The front of a punch column ends in an open head with an air valve inside. It needs a cover that leaves only the start button showing. Datum: the button's axis (x = 0, z = 0) and the front edge of the column's sides (y = 0, forward positive).

- The head is 68 mm wide outside and reaches from z −43 to 37.
- M4 threads in both sides at y −9, z −3.
- The valve's front shoulder is at y 35.5. Its M30 neck passes forward, and a 44 mm ring screws on from outside. Valve and elbows stay within x ±32.
- A 46 mm wide tool block rises into the head from below. Its front is at y 1.
- It must come off for service and survive knocks from boxes. No sharp edges.
- 60 a year.

The cover is a deep box with an open back, a round hole and a notch. Folded steel would need welded corners, and 60 a year cannot pay for a mould. I sinter it from PA12 powder, which is tough enough for knocks, and paint it.

The walls are 2.5 mm. The cover is 55 mm deep: its front wall lies against the valve's shoulder, and its sides reach 17 mm back over the column with 0.5 mm of play each. Above and below there is 0.5 mm.

The play at the sides allows for sintering and paint. Sintering can take 0.3 mm off the inside width, and the paint on cover and column, about 0.05 mm on each of four faces, another 0.2 mm. With only 0.15 mm a side, 0.3 mm in all, the cover could end up 0.2 mm too narrow to go on. With 0.5 mm a side the inside is 69 mm wide, and at worst 0.5 mm of play is left in all.

A 31.5 mm hole passes the M30 neck, and the valve's ring then clamps the front wall. Two 5 mm side holes take the M4 screws. The underside is notched 47 mm wide, so the cover slides on from the front past the tool block.

The front edges are rounded to 3 mm, where hands and boxes touch them.

The model, in FreeCAD:

```python
"""Head cap. Here the button's axis is at x = 0, z = 355, the front edge of the column's sides is at y = -62, and forward is -y."""

import FreeCAD as App
import Part
from FreeCAD import Vector

X, Y = Vector(1, 0, 0), Vector(0, 1, 0)
COLUMN_X = 30
SIDE_T = 4
COLUMN_H = 392
HEAD_Z = 312
CAP_Y, CAP_WALL, CAP_PLAY, CAP_R, CAP_SCREW, VALVE_Z = (-100, -45), 2.5, 0.5, 6, (-53, 352), 355  # the play, on each side, allows for sintering and paint
BLOCK_X = 23
BLOCK_Y = -63


def box(x0, x1, y0, y1, z0, z1, r=0):
    """Makes a box between the given limits, with its edges along Y rounded to r."""
    b = Part.makeBox(x1 - x0, y1 - y0, z1 - z0, Vector(x0, y0, z0))
    if r:
        b = b.makeFillet(r, [e for e in b.Edges if e.BoundBox.YLength > 1])
    return b


PIVOT_X = COLUMN_X + SIDE_T

x, z0, z1 = PIVOT_X + CAP_PLAY, HEAD_Z - 0.5, COLUMN_H + 0.5

cap = box(-x - CAP_WALL, x + CAP_WALL, *CAP_Y, z0 - CAP_WALL, z1 + CAP_WALL, CAP_R - 2)
front = [e for e in cap.Edges if abs(e.CenterOfMass.y - CAP_Y[0]) < 1e-3]
cap = cap.makeFillet(CAP_R - 3, front)

cap = cap.cut(box(-x, x, CAP_Y[0] + CAP_WALL, CAP_Y[1], z0, z1, 1))
cap = cap.cut(box(-BLOCK_X - 0.5, BLOCK_X + 0.5, BLOCK_Y - 0.5, CAP_Y[1], z0 - CAP_WALL, z0))
cap = cap.cut(Part.makeCylinder(31.5 / 2, CAP_WALL, Vector(0, CAP_Y[0], VALVE_Z), Y))
cap = cap.cut(Part.makeCylinder(5 / 2, 4 * x, Vector(-2 * x, *CAP_SCREW), X))

result = cap.removeSplitter()
Part.show(result)
```
